In a mopping robot, a motor lifts the mop's spindle by running backward while something keeps the spindle from turning. This piece links the spindle to a one-way clutch overhead. Heights are from the ground, on the mop's axis.

- Spindle: top at z = 49 in mopping and 59 when lifted, with a hexagon socket, open upward, 8.5 across flats at its mouth and 8.0 at its floor, 23 below the top.
- A 6 mm steel pin, 14 long, runs in the clutch and ends at z = 74.5, where it bears on the gearbox and takes the spring's thrust; this piece holds its knurled lower end.
- Above is the gearbox roof at z = 66.3.
- A spring of 5.3 outside diameter stands in the socket and pushes this piece up with 6 to 10 N.
- Torque up to 0.25 N m, and up to 0.9 N m if the motor stalls against the stop at the end of the lift; the piece stays at its height while the spindle slides.
- 100,000 a year.

Sliding under torque settles both shape and material: a hexagon of 8.2 mm across flats at the head and 7.9 mm at the tip, moulded in acetal, which slides well with little grease. It reaches down to z = 43. In mopping it overlaps the socket by 6 mm, its shortest grip. At 0.25 N m each corner then bears 24 N, or 4 N per mm of its length. With 0.5 mm of play it touches on a line, so the pressure there is tens of MPa, and the corners will bed in by some hundredths of a millimetre. At the end of the lift the grip is 16 mm, and a stall at 0.9 N m brings about 5 N per mm.

The hexagon is hollow, 5.9 mm at the mouth, so the spring stands inside it and needs no height of its own. The hollow ends at z = 58.1.

Above the hexagon is a round head, 10.6 mm across, from z = 59.1 to 66. It clears the lifted spindle by 0.1 mm and the roof by 0.3 mm. The steel pin is pressed 5.5 mm deep into it, with 2.4 mm of acetal left between pin and spring. The mould parts under the head, and all shapes draw along the axis.

CAD program (CadQuery, mm):

```python
"""Mop stay. Turns with the spindle and stays at its height; the spring lies in its hollow, and its pin runs in the one-way clutch."""

import math
import cadquery as cq

DRAFT = 0.6
PRESS = 0.06  # steel pins in plastic; their knurls stand 0.1 a side prouder and are not drawn
MOP_TOWER_TOP = 66.3
MOP_SPRING = (5.3, 0.6, 45)
STAY_AF, STAY_Z, STAY_SEAT = 8.2, (43, 59.1, 66), 58.1  # tip, head and top of the hexagon that slides in the spindle
CLUTCH, CLUTCH_PIN = (10, 6, 8), 14  # it runs free forward, and in reverse holds the spindle while the cam lifts it


def cosd(angle):
    return math.cos(math.radians(angle))


def clutch_pin_z():
    return MOP_TOWER_TOP + CLUTCH[2] + 0.2 - CLUTCH_PIN


def level(z):
    return cq.Workplane("XY", origin=(0, 0, z))


tip, head, top = STAY_Z
stay = (
    level(head).polygon(6, STAY_AF / cosd(30)).extrude(tip - head, taper=DRAFT)
    .union(level(head).circle((CLUTCH[1] + 4.6) / 2).extrude(top - head, taper=DRAFT))
    .cut(level(tip).circle((MOP_SPRING[0] + 0.6) / 2).extrude(STAY_SEAT - tip, taper=DRAFT))
    .cut(level(clutch_pin_z()).circle((CLUTCH[1] - PRESS) / 2).extrude(top - clutch_pin_z()))
)

result = stay
```
